The outer end of a display dragon's tail swings ±16° on an upright hinge pin. A push rod steers it, and your lever connects the two.

The hinged piece is a steel bar, 25 mm square, lying along the tail. Measured from the hinge axis, it reaches 14.5 mm forward and 39.5 mm toward the tip. An 18 mm bore for the hinge's bushes runs through it from top to bottom, and a 20 mm socket for the tail's tube reaches 20 mm into its rear end. They leave walls of 3.5 mm and 2.5 mm at the side faces. Its top and bottom faces carry bushes and must stay free. The side faces are yours.

The rod's pin stands 45 mm from the hinge axis, square to the bar and parallel to the hinge. The rod's centreline lies 28 mm above the bar's middle plane. Its ball end is 14 mm wide, stands on an 11 mm spacer, and is held by an M10 × 35 screw from above.

If somebody blocks the tail, the rod pushes or pulls with 1.2 kN. Otherwise the load is small but reverses in every cycle. Damp air, 12 a year.

This is a short arm with one thread, so I cut it from 10 mm plate and weld its foot to the bar's side.

The thickness comes from the stack. Half the ball and the spacer take 18 of the 28 mm, so the plate lies from the bar's middle plane up to 10 mm. That keeps it on the side face, and the screw has 35 − 25 = 10 mm of thread in it.

The foot runs from 12 mm ahead of the hinge axis to 26 mm behind it, because the bar has more length on that side. At the weld 1.2 kN × 32.5 mm = 39 N m bends a section of 38 × 10 mm: 16 MPa. The rod runs 23 mm above the plate's middle, which twists the section with about 26 MPa of shear. Both are low for S235, also at a weld that sees reversals. Behind the foot lie the bore and 6.5 mm of the socket, and the weld's heat pulls their thin walls. So bore and socket are finished to size after welding, and the bushes go in last.

The round end has a radius of 14 mm, 9 mm of steel outside the M10 thread. Straight flanks join it to the foot.

The model, in build123d:

```python
"""Follower lever."""

import math
from build123d import *

LEVER = 10
KNUCKLE_BAR = (25, 52)
FOLLOW_ARM = 45


def plate(thick, outline, holes=(), corner=3):
    """A cut plate: its outline as corners or a sketch, and round holes (x, y, diameter)."""
    with BuildPart() as piece:
        with BuildSketch() as sketch:
            if isinstance(outline, list):
                add(Face(Wire.make_polygon(outline)) if Face(Wire.make_polygon(outline)).normal_at().Z > 0 else Face(Wire.make_polygon(outline[::-1])))
                if corner:
                    fillet(sketch.vertices(), corner)
            else:
                add(outline)
            for x, y, diameter in holes:
                with Locations((x, y)):
                    Circle(diameter / 2, mode=Mode.SUBTRACT)
        extrude(amount=thick)
    return piece.part


base = [(-12, KNUCKLE_BAR[0] / 2), (26, KNUCKLE_BAR[0] / 2)]
pin = (0, FOLLOW_ARM)
radius = 14
thread = 10

with BuildSketch() as outline:
    with BuildLine():
        Line(*base)
        CenterArc(pin, radius, 0, 360)
    hull = sorted((Vector(p) - Vector(pin) for p in base), key=lambda v: v.cross(Vector(base[0]) + Vector(base[1]) - Vector(pin) * 2).Z)
    touch = [Vector(pin) + v.normalized().rotate(Axis.Z, way * math.degrees(math.acos(radius / v.length))) * radius for v, way in zip(hull, (1, -1))]
    add(Face(Wire.make_polygon([Vector(pin) + hull[1], Vector(pin) + hull[0], *touch])))
    with Locations(pin):
        Circle(radius)

result = plate(LEVER, outline.sketch, [(*pin, thread)])
```
